The pump on a boat's transom draws sea water through this tube, about 10 L/min. Lengths run seaward from the pump base's flange, which bears on the hull's inside.

Inboard, the base (moulded ABS) offers a 24 mm bore, 36.8 mm deep, opening at that flange. The tube must stay in it for good, and a leak at the joint must never reach the bilge. Outboard come up to 80 mm of hull, a 4 mm rubber washer, a 10 mm nut, and a strainer that covers the last 11 mm. Nut and strainer are 3/4-14 NPSM, 26.3 mm major; the strainer's thread stops 2.5 mm short of the shoulder on which the tube's end seats.

Tightening the nut pulls on the tube with up to 1 kN. Always under water; 5,000 a year. Threads are cut after moulding.

ABS, like the base, lets me join the two with solvent cement. The spigot is 23.94 mm in the 24 mm bore, which leaves 0.03 mm of cement all round, and goes 26 mm deep. The nut's 1 kN pulls on this joint: over about 1,900 mm² that is 0.5 MPa in shear.

The spigot ends at a shoulder that meets the base's flange face. The seam is then on the sea's side, and water that creeps in only reaches the water already in the pump.

The fittings need 80 + 4 + 10 + 11 = 105 mm. I make the tube 119 mm, so 14 mm are in hand. The thread starts 5 mm from the shoulder, for the tool's run-out, and ends in a plain 24.1 mm nose that clears the strainer's unthreaded part.

It is injection moulded on a long core. The bore therefore tapers from 20 mm at the sea to 17 mm inside, where the water runs at about 0.7 m/s.

CAD program (CadQuery, mm):

```python
"""Pickup; z runs seaward, and the face of the pump base's flange is at z = 44."""

import cadquery as cq
from math import radians, tan

CORE_DRAFT = 0.6
PIPE_D = 26.3
PIPE_CORE = 24.5
SHANK_BORE = 20
PICKUP_END = 163
PICKUP_FLANGE = 44
PICKUP_NOSE = PICKUP_END - 3
STUB_BORE = 24
SPIGOT_END = 18


def revolved(*profile):
    """Revolves a profile of (diameter, height) points about z."""
    points = [(d / 2, z) for d, z in profile]
    return cq.Workplane("XZ").polyline(points).close().revolve(360, (0, 0), (0, 1))


def peg(d, z0, z1, taper=CORE_DRAFT):
    """A boss or bore that narrows by its draft from z0 to z1."""
    return revolved((0, z0), (d, z0), (d - 2 * abs(z1 - z0) * tan(radians(taper)), z1), (0, z1))


spigot = STUB_BORE - 0.06
tube = revolved(
    (0, SPIGOT_END), (spigot - 1, SPIGOT_END), (spigot, SPIGOT_END + 1), (spigot, PICKUP_FLANGE), (PIPE_D, PICKUP_FLANGE),
    (PIPE_D, PICKUP_NOSE - 1), (PIPE_CORE - 0.4, PICKUP_NOSE), (PIPE_CORE - 0.4, PICKUP_END), (0, PICKUP_END),
)  # 3/4-14 NPSM

result = tube.cut(peg(SHANK_BORE, PICKUP_END, 0))
```
